Dirt must be kept from entering a toy motor hub through three pin holes in its side plate. The holes lie in a row at 8 mm pitch, in tubes of 6.9 mm outside diameter that end 16.0 mm from the hub's centre; a rib joins the tubes from 18.4 mm outward. Barbed pins, up to 5.8 mm across, reach inward to 14.4 mm from the centre and may push on whatever closes the holes, and a fixed fin of the motor's carrier stands behind the row at 13.1 to 13.3 mm. The part goes on before the plate is fitted and has to stay on by itself during assembly, 20,000 times a year.

Nothing clamps this part while the plate is handled, so it has to grip. Silicone does that by stretching: the three sockets are 6.5 mm across and go over 6.9 mm tubes, a stretch of 6 %. Chamfers of 0.4 mm start them.

The sockets are 2 mm deep and end 18.0 mm from the centre, 0.4 mm short of the rib. Behind them, 5.8 mm pockets go down to 14.4 mm and leave the pins their full length. A 0.9 mm floor closes each hole.

The floor's back is at 13.5 mm, 0.2 to 0.4 mm from the fin. A pin that pushes too far presses the cap against the fin and can't drive it off its tubes.

One slot-shaped piece, 24.7 × 8.7 mm, covers all three holes, so there is only one part to fit. It is compression moulded.

The part in FreeCAD (millimetres):

```python
"""Side cap. Keeps dirt from the three side pin holes out"""

import FreeCAD as App
import Part
from FreeCAD import Vector

PITCH = 8
PIN_GRIP = 6.4
PIN_ROOM = 8
FACE = 20
PIN_TUBE_D = 6.9
PAD_H = 2.4
CAP_WALL = 0.9
CAP_STRETCH = 0.2
SIDE_CAP_SKIRT = 2
CAP_LEAD, BARB_ROOM_D = 0.4, 5.8
SIDE_CAP_END = FACE + PAD_H - PIN_ROOM - CAP_WALL


def slot(length, width, z):
    """A slot face along x at height z, with its length between the arc centres."""
    x, r = length / 2, width / 2
    return Part.Face(Part.Wire([
        Part.LineSegment(Vector(-x, -r, z), Vector(x, -r, z)).toShape(),
        Part.Arc(Vector(x, -r, z), Vector(x + r, 0, z), Vector(x, r, z)).toShape(),
        Part.LineSegment(Vector(x, r, z), Vector(-x, r, z)).toShape(),
        Part.Arc(Vector(-x, r, z), Vector(-x - r, 0, z), Vector(-x, -r, z)).toShape(),
    ]))


top, width = FACE + PAD_H - PIN_GRIP + SIDE_CAP_SKIRT, PIN_TUBE_D + 2 * CAP_WALL
cap = slot(2 * PITCH, width, SIDE_CAP_END).extrude(Vector(0, 0, top - SIDE_CAP_END))

bore_r = PIN_TUBE_D / 2 - CAP_STRETCH
depth = SIDE_CAP_SKIRT + PIN_ROOM - PIN_GRIP
for x in (-PITCH, 0, PITCH):
    cap = cap.cut(Part.makeCylinder(BARB_ROOM_D / 2, depth, Vector(x, 0, top - depth)))
    cap = cap.cut(Part.makeCylinder(bore_r, SIDE_CAP_SKIRT, Vector(x, 0, top - SIDE_CAP_SKIRT)))
    cap = cap.cut(Part.makeCone(bore_r, bore_r + CAP_LEAD, CAP_LEAD, Vector(x, 0, top - CAP_LEAD)))

result = cap.removeSplitter()
Part.show(result)
```
